A sealed robot base has no fan, so the 26 W lost by its power supply must reach the cast deck above with a rise of at most 30 K. The part that does this also carries the supply. From the base's axis and the deck's underside, the deck has M4 threads at (±18, 66) mm; the supply, 101.6 mm wide and 50.8 mm high, mounts on a face at y = 35, with M3 threads 95.25 × 44.45 mm apart, centred 57 mm down. Keep clear of the motor's flat side at y = 30, of a round gear housing of 46.5 mm radius that ends 18 mm down, with screw heads to 22 mm, and of the outer wall at 79 mm radius. The deck's underside is milled flat out to 75 mm radius; beyond that the raw casting stands 2 mm lower. Yearly need: 2,400.

Heat has to travel from an upright face, under a round gear housing and up to the deck. That path has the same section all along its width, so an extrusion suits it, in 6063-T6, which conducts well.

The leg behind the supply is 4 mm thick and 61 mm high. From its top the web, riser and foot are 7 mm thick, since all the heat passes through them. The web's top lies 23 mm below the deck, 1 mm under the screw heads, and the riser stands 2 mm outside the gear housing.

With paste on both faces I estimate 0.9 K/W: 26 × 0.9 = 23 K, to be confirmed by measurement.

The bar is sawn 111 mm long at the leg. A square-ended foot would reach 90 mm from the axis, beyond the wall, so both ends are mitred by 40° and the foot's corners come in to 74 mm, inside the milled face. Six drilled holes, two of 4.5 and four of 3.4 mm, finish it.

The model, in CadQuery:

```python
"""Heat bridge. Carries the supply and leads its heat into the deck. With paste on both faces it has 0.9 K/W: 23 K at the 26 W that the supply loses at full load. The base's axis is x = y = 0, and the deck's underside lies at z = 130."""

import math
import cadquery as cq

CLEARANCE = {3: 3.4, 4: 4.5, 5: 5.5}

DECK_Z = 130
PILLAR_X = 18
PILLAR_Y = 66
CARRIER_Y = 31
BRIDGE_W, BRIDGE_MITRE, BRIDGE_LEG, BRIDGE_T = 111, 40, 4, 7
BRIDGE_BOTTOM, BRIDGE_WEB, BRIDGE_RISER, BRIDGE_TOE = 46, 100, 48.5, 71  # z of the leg's end and the web's underside; y of the riser and the foot's end
MOUNT_Z, MOUNT_HOLES = 73, [(i * 95.25 / 2, k * 44.45 / 2) for i in (1, -1) for k in (1, -1)]  # holes of the 4 x 2 inch supply format

PILLARS = [(i * PILLAR_X, PILLAR_Y) for i in (1, -1)]


def bridge_section():
    """The extrusion's corners (y, z): a leg for the supply, a web under the gear housing, a riser beside it and a foot on the deck."""
    face, web, riser, foot = CARRIER_Y + BRIDGE_LEG, BRIDGE_WEB + BRIDGE_T, BRIDGE_RISER + BRIDGE_T, DECK_Z - BRIDGE_T
    return [(CARRIER_Y, BRIDGE_BOTTOM), (face, BRIDGE_BOTTOM), (face, BRIDGE_WEB), (riser, BRIDGE_WEB), (riser, foot), (BRIDGE_TOE, foot),
            (BRIDGE_TOE, DECK_Z), (BRIDGE_RISER, DECK_Z), (BRIDGE_RISER, web), (CARRIER_Y, web)]


# The mitred ends meet in a triangle, seen from above; its base lies at y = 0.
slope = math.tan(math.radians(BRIDGE_MITRE))
half_base = BRIDGE_W / 2 + CARRIER_Y * slope
mitres = (
    cq.Workplane("XY")
    .polyline([(-half_base, 0), (half_base, 0), (0, half_base / slope)])
    .close()
    .extrude(DECK_Z + 10)
)

sink = (
    cq.Workplane("YZ")
    .polyline(bridge_section())
    .close()
    .extrude(BRIDGE_W, both=True)
    .edges("|X")
    .fillet(1)
    .intersect(mitres)
)
sink = (
    sink.copyWorkplane(cq.Workplane("XY", origin=(0, 0, DECK_Z)))
    .pushPoints(PILLARS)
    .hole(CLEARANCE[4], BRIDGE_T)
)
sink = (
    sink.copyWorkplane(cq.Workplane("XZ", origin=(0, CARRIER_Y, MOUNT_Z)))
    .pushPoints(MOUNT_HOLES)
    .hole(CLEARANCE[3], BRIDGE_LEG)
)

result = sink
```
